In a rack-and-pinion air drive, each piston's rack is pushed off the pinion by its teeth. A pad behind the rack slides on the cylinder's bore and holds it in mesh. Distances are from the bore's axis.

- Bore: 70 mm, anodised aluminium, greased at assembly.
- Piston: two skids, at least 18 mm across both, with a recess 20 mm long whose flat floor lies at 31 mm. The channel between them is 10.6 mm wide at the recess's middle, with 0.8° draft a side.
- Notches in the channel's walls, 11.8 mm across and 17 mm long, reach from 24.5 to 26.5 mm.
- The pad must stay on the piston while that is wound into the bore, and go on without tools.
- Load at 10 bar: 1,400 N from the teeth, 51 mm from the piston's band, and 3,850 N of thrust, 12 mm off axis. With pad and band 43 mm apart: (1,400 x 51 + 3,850 x 12) / 43 = 2.7 kN.
- Stroke 19 mm, 400,000 changeovers, up to 60 °C.
- 10,000 a year.

The pad has to slide on anodised aluminium and also clip in place. Acetal does both, and injection moulding makes pad and claws in one shot.

The back is flat and the front follows the bore at 34.9 mm radius, 0.1 mm short of the wall. The pad is 3.9 mm thick in the middle and 2.7 at its long edges. At 19.8 x 18 mm it fills the recess, whose ends push it along, so the claws don't carry the friction.

The load passes into the two skids, since the channel between them gives no support. There the pressure is 2,700 / (7.4 x 19.8) = 18 MPa, well within what acetal bears.

Two claws, 8 mm wide, reach into the channel, and their barbs catch in the notches with 0.1 mm play. To pass, each bends by 0.4 mm over 4.6 mm. With 1.3 mm at the root that strains it by 1.5 x 1.3 x 0.4 / 4.6² = 3.7%, which acetal stands for a single fitting.

The part in CadQuery (millimetres):

```python
"""Guide pad. Its back lies at Z = 0, 31 mm from the bore's axis; Z points to the bore's wall and X runs along the bore."""

import cadquery as cq

DRAFT = 1.5
MOUTH = 0.3
PLAY = 0.1
BORE = 70
SKID_W = 18
GUIDE_X = 31
GUIDE_L = 20
CLAW_SPAN, CLAW_W, CLAW_T, CLAW_L, CLAW_BARB, CLAW_TIP = 10.4, 8, 1.2, 4.6, 0.5, 1.6  # clip the pad between the skids

bore = (
    cq.Workplane("YZ", origin=(-GUIDE_L / 2, 0, -GUIDE_X))
    .circle(BORE / 2 - PLAY)
    .extrude(GUIDE_L)
)
pad = (
    cq.Workplane("XY")
    .rect(GUIDE_L - 2 * PLAY, SKID_W)
    .extrude(BORE / 2 - GUIDE_X, taper=DRAFT)
    .intersect(bore)
)

y, tip = CLAW_SPAN / 2, -CLAW_L - CLAW_TIP
claw = (
    cq.Workplane("YZ")
    .polyline([
        (y - CLAW_T - PLAY, 0), (y - CLAW_T + PLAY, tip), (y - PLAY, tip), (y + CLAW_BARB, -CLAW_L - MOUTH),
        (y + CLAW_BARB, -CLAW_L), (y, -CLAW_L), (y, 0),
    ])
    .close()
    .extrude(CLAW_W / 2, both=True)
)

result = pad.union(claw).union(claw.mirror("XZ"))
```
